Where a splayed landing leg meets the underside of a drone's centre plate, this part holds it.

- The origin is where the leg's axis meets the plate's underside, x outward. The leg leans outward 22.5° from the vertical.
- The leg is an 18 mm tube. Its end lies 13 mm down the axis, and it has a 3 mm cross hole at 30 mm, square to the lean.
- The plate is 2 mm thick, with 3.4 mm holes at (-8.5, ±13.5) and (-20, 0). Outward it ends at x 8.2.
- Just under the plate the body's skin leaves a round opening of 43 mm, centred at x -6.
- In a hard landing the foot, 471 mm below the plate and 195 mm outward, is pushed up with 184 N.
- Spray and rinse water reach it.
- Each drone has four; 8,000 are made a year.

The flange reaches past the plate, so the foot's push tries to turn it about the plate's edge, with 184 N × 187 mm = 34 N·m. The screw farthest from that edge then pulls with about 720 N, which M3 holds in 6 mm of aluminium thread. That sets the flange's thickness, and its screws lie inward, where the lever is longest.

I die-cast it in A380 along the leg's axis, so socket and core draw straight and only the flange is slanted. The flange is a slice of a 36 mm round, which fits the opening. The casting is painted, as spray corrodes bare A380.

The socket runs 42 mm down the axis and holds 29 mm of the leg. It is reamed to 18.1 mm for a film of adhesive, with 2.4 mm of wall at the mouth. A 3 mm cross hole takes a pin, so the joint doesn't rest on glue alone. Above the leg the cored hole goes on through the flange, which saves metal.

The model, in CadQuery:

```python
"""Leg socket."""

import math
import cadquery as cq

GLUE_GAP = 0.1
LEG_TILT = 22.5
LEG_D = 18
LEG_FROM = 13
LEG_PIN = 30
SOCKET_L, SOCKET_D, SOCKET_FLANGE_D, SOCKET_FLANGE_T, SOCKET_OFFSET = 42, 25, 36, 6, -6
SOCKET_SCREWS = [(-8.5, 13.5), (-8.5, -13.5), (-20, 0)]


def tan(angle):
    return math.tan(math.radians(angle))


def rod(d, start, end, draft):
    """A round bar of diameter d at start, which narrows toward end by the draft."""
    run = cq.Vector(*end) - cq.Vector(*start)
    cone = cq.Solid.makeCone(d / 2, d / 2 - run.Length * tan(draft), run.Length, cq.Vector(*start), run)
    return cq.Workplane(obj=cone)


tilt = math.radians(LEG_TILT)
FLANGE_FACE = cq.Plane(
    origin=(0, 0, 0),
    xDir=(math.cos(tilt), 0, -math.sin(tilt)),
    normal=(math.sin(tilt), 0, math.cos(tilt)),
)


def socket_core():
    return rod(LEG_D - 0.8, (0, 0, -SOCKET_L), (0, 0, 12), 1.2)


def leg_socket_casting():
    """Along the leg, which leaves toward -z; the flange is slanted."""
    above = cq.Workplane(FLANGE_FACE).rect(100, 100).extrude(50)
    below = cq.Workplane(FLANGE_FACE).workplane(offset=-SOCKET_FLANGE_T).rect(100, 100).extrude(-50)
    return (
        rod(SOCKET_FLANGE_D + 0.6, (SOCKET_OFFSET, 0, 12), (SOCKET_OFFSET, 0, -14), 1.5)
        .cut(below)
        .union(rod(SOCKET_D, (0, 0, 8), (0, 0, -SOCKET_L), 1.2))
        .cut(above)
        .cut(socket_core())
    )


blank = leg_socket_casting()

pin_hole = cq.Workplane("XZ").center(0, -LEG_PIN).circle(3 / 2).extrude(SOCKET_D / 2, both=True)

# the reamed bore for the leg, with the drill's point
r = (LEG_D + GLUE_GAP) / 2
leg_bore = (
    cq.Workplane("XZ")
    .polyline([(0, -SOCKET_L), (r, -SOCKET_L), (r, 1 - LEG_FROM), (0, 1 - LEG_FROM + r / tan(59))])
    .close()
    .revolve(360, (0, 0, 0), (0, 1, 0))
)

# M3 threads, right through the flange
screw_holes = (
    cq.Workplane(FLANGE_FACE)
    .pushPoints(SOCKET_SCREWS)
    .circle(3 / 2)
    .extrude(-(SOCKET_FLANGE_T + 1))
)

result = blank.cut(pin_hole).cut(leg_bore).cut(screw_holes)
```
